- Joins a vertical guide rod to the tilting blade holder of a screen printer. One design serves both ends of two blades: 1200 a year.
- Datums: the rod's axis and the horizontal tilt axis that crosses it.
- Rod: 20 mm, its shoulder 25 mm above the tilt axis, with an M12 x 1.25 stud 16 mm long, tightened to 40 N m.
- Swivel: its end face turns against this part, 11 mm from the rod's axis. An M8 x 35 screw with a 0.5 mm spring washer passes along the tilt axis and must enter the swivel by 12 mm.
- At one end of each blade, a 4 mm pin stands 3.5 mm out of the swivel, 13 mm above the tilt axis. It must stop at upright and at 30 degrees, to the right as seen from the swivel.
- The blade's bar, 25 mm wide, tilts underneath, its top 17 mm from the tilt axis.
- Blade snagged: 36 N m at the rod's shoulder.
- Ink and cleaning solvent.

One block must grip the rod, carry the pivot and end the tilt. I mill it from S235 bar and zinc-plate it.

It is 28 mm wide and 22 mm long, which leaves the M8 screw 12.5 mm in the swivel. The underside is rounded to 14 mm about the pivot, so the bar clears it by 3 mm at every angle. Square corners would reach 19 mm towards the bar at full tilt and strike it.

The hole for the rod's stud enters from above, 20 mm deep, and stops about 1 mm over the 8.1 mm pivot bore. Its floor must be milled flat: the point of a 10.8 mm tapping drill is 3 mm long and would break into the bore. Tightening gives 40 N m / (0.2 x 12 mm) = 16.7 kN. The snag load needs about 11 kN to keep the shoulder shut. Together they press the seat with about 160 MPa at its edge, against a yield of 225 at this thickness.

A curved slot in the inner face, 4.1 mm wide and 4 mm deep, takes the pin and ends the tilt at 0 and 30 degrees. It leaves 1 mm to the thread. Every shoe has the slot, though only one on each blade uses it; that saves a second part.

The part in OpenSCAD (millimetres):

```openscad
// Rod shoe.

$fn = 96;

BLADE_TILT = 30;
YOKE_W = 28;
SHOE_L = 22;
SHOE_RISE = 25;
SHOE_THREAD = [12, 1.25];  // drawn to 40 N m, with thread locker
SHOE_STUD = 16;
ANGLE_PIN = 4;
ANGLE_PIN_R = 13;

eps = 0.01;

function arc(r, from, to, steps = 16) =
    [for (i = [0:steps]) let (a = from + (to - from) * i / steps) r * [cos(a), sin(a)]];

// A slot of width w along an arc, with round ends.
module slot_arc(r, w, from, sweep) {
    polygon(concat(
        arc(r + w / 2, from, from + sweep),
        arc(r - w / 2, from + sweep, from)
    ));
    for (a = [from, from + sweep])
        rotate(a) translate([r, 0]) circle(d = w);
}

module profile() {
    difference() {
        union() {
            translate([-YOKE_W / 2, 0]) square([YOKE_W, SHOE_RISE]);
            circle(d = YOKE_W);
        }
        circle(d = 8.1);
    }
}

module shoe() {
    difference() {
        rotate([90, 0, 0])
            linear_extrude(SHOE_L, center = true) profile();

        translate([0, 0, SHOE_RISE - SHOE_STUD - 4])
            cylinder(d = SHOE_THREAD[0], h = SHOE_STUD + 4 + eps);

        // the slot that ends the blade's tilt
        translate([0, SHOE_L / 2 + eps, 0])
            rotate([90, 0, 0])
                linear_extrude(4 + eps)
                    slot_arc(ANGLE_PIN_R, ANGLE_PIN + 0.1, 90, BLADE_TILT);
    }
}

shoe();
```
